This cover hides the front and most of the top of a robot's crossbeam on the left, and, once the column's shell is off, must come away forwards while the arm stays in place; 50 a year. Positions are across from the robot's centre, back from the arms' axes and up from the deck, in mm: the arm's round base, 62 in diameter, ends flush with the deck at (280, 0), the arm's foot turns about that point 1 above the deck with its corners 41.6 out, a frame tube reaches out to 212 with its top at 10, and fixing threads M3 face forward at (142, −100, −55) and (258, −100, −55) and upward at (280, −67, −5). A column's side stands at 76 ahead of −80, a centre cover with its top at 27 begins at 68, and a rear cover takes the back wall and, outboard of 245, the deck behind the arm's axis.

To slide off past the arm, the cover may enclose only half its base. The seam therefore runs through the arm's axis, then back and along the deck's rear edge, with 0.3 mm between covers. The half hole leaves 0.5 mm round the base.

The deck is level at the arm and steps up to 20 mm between 236 and 222 mm from the centre, which clears the frame tube by 7.5 mm under a 2.5 mm skin. It then sweeps up to 27 mm to meet the centre cover. The outer corner has a 52 mm radius.

The step starts at 236 mm for the sake of the arm's turning foot. From 239 mm, the 5 mm fillet at the foot of the step would leave the corners of the arm's foot only 0.04 mm, less than a coat of paint, so they would scrape; from 236 mm they clear by 1 mm, as over the level deck. The rear cover's designer is asked to start its step at 236 mm too, with the seam kept at 245 mm, so that the two covers meet flush along the deck's rear edge and do not overlap.

Two pads inside the front wall bear on the frame. Their slots, 9.2 mm long, allow for errors in print and frame, and 3 mm recesses take the screw heads. A countersunk screw holds the deck down on a short boss.

PA12 printed in powder suits this curved skin with pads inside, without a mould. It is painted white.

CAD program (CadQuery, mm):

```python
"""Left front cover."""

import cadquery as cq

ARM_X = 280
BASE_D = 62
WALL, SEAM = 2.5, 0.3
BEAM_X, BEAM_Y0, BEAM_Y1, BEAM_Z0, BEAM_Z1, BEAM_R = 336, -105, 60, -65, 20, 52
STEP_X0, STEP_X1, LEDGE_X, LEDGE_Z, SWEEP_X = 222, 236, 68, 27, 102  # the arm's turning foot clears the step's fillet by 1 mm
SLOT_XS, SLOT_Z, SLOT_L, SLOT_W = (142, 258), -55, 12, 6.2
POST_Y, POST_L = -67, 45
COLUMN_X = 76
COLUMN_PART = -80
CORE = 60
CORE_Z = -20
CORE_Z0 = CORE_Z - CORE / 2
CLEARANCE = {2: 2.4, 2.2: 2.6, 2.5: 2.9, 2.9: 3.4, 3: 3.4, 4: 4.5, 5: 5.5}
SINK = 2.24  # ISO 10642 head, in thread diameters
SEAM_X = STEP_X1 + 9


def beam_body(wall):
    """The left half of the beam's skin, less a wall; the room is open below and toward the column."""
    x0, x1, z0 = LEDGE_X - wall, BEAM_X - wall, BEAM_Z0 - wall
    deck = [(STEP_X1 - wall / 2, -wall), (STEP_X0 - wall / 2, BEAM_Z1 - wall), (SWEEP_X - 8, BEAM_Z1 - wall), (COLUMN_X, LEDGE_Z - wall)]
    beam = (
        cq.Workplane("XZ", origin=(0, BEAM_Y1 - wall, 0))
        .polyline([(x0, z0), (x1, z0), (x1, -wall), *deck, (x0, LEDGE_Z - wall)])
        .close()
        .extrude(BEAM_Y1 - BEAM_Y0 - 2 * wall)
    )
    for (x, z), r in zip(deck, (5 + wall, 7 - wall, 40 + wall, 7 - wall)):
        corner = cq.selectors.NearestToPointSelector((x, (BEAM_Y0 + BEAM_Y1) / 2, z))
        beam = beam.edges(corner).fillet(r)
    return beam.edges("|Z and >X").fillet(BEAM_R - wall)


# the skin's upper rim is rounded; the edges that cross the whole deck are not
skin = (
    beam_body(0)
    .edges()
    .filter(lambda e: e.BoundingBox().zmin > BEAM_Z0 + 1 and e.BoundingBox().ylen < 100)
    .fillet(3)
)
cover = skin.cut(beam_body(WALL))

# the seam runs along the deck's rear edge, then forward and out through the arm's axis
gap, far = -SEAM / 2, BEAM_X + 1
rear = (
    cq.Workplane("XY", origin=(0, 0, BEAM_Z0))
    .polyline([(0, BEAM_Y1 - 4 + gap), (SEAM_X + gap, BEAM_Y1 - 4 + gap), (SEAM_X + gap, gap), (far, gap), (far, far), (0, far)])
    .close()
    .extrude(100)
)
base = cq.Workplane("XY", origin=(ARM_X, 0, 0)).circle((BASE_D + 1) / 2).extrude(-WALL)
cover = cover.cut(rear).cut(base)


def slots(start, grow, depth):
    """Slots that run inward from a depth below the front face."""
    return (
        cq.Workplane("XZ", origin=(0, BEAM_Y0 + start, 0))
        .pushPoints([(x, SLOT_Z) for x in SLOT_XS])
        .slot2D(SLOT_L + grow, SLOT_W + grow)
        .extrude(-depth)
    )


# pad, recess and slot for each screw
cover = (
    cover.union(slots(1, 5, 2 * WALL - 1))
    .cut(slots(0, 0, 3))
    .cut(slots(0, CLEARANCE[3] - SLOT_W, 2 * WALL))
)

column = (
    cq.Workplane("XY")
    .box(COLUMN_X + SEAM, COLUMN_PART + SEAM - BEAM_Y0, LEDGE_Z + 1 - BEAM_Z0, centered=False)
    .translate((0, BEAM_Y0, BEAM_Z0))
)
boss = (
    cq.Workplane("XY", origin=(ARM_X, POST_Y, CORE_Z0 + POST_L))
    .circle(11 / 2)
    .extrude(-CORE_Z0 - POST_L - 1)
)
result = (
    cover.cut(column)
    .union(boss)
    .copyWorkplane(cq.Workplane("XY"))
    .pushPoints([(ARM_X, POST_Y)])
    .cskHole(CLEARANCE[3], SINK * 3, 90, depth=6)
)
```
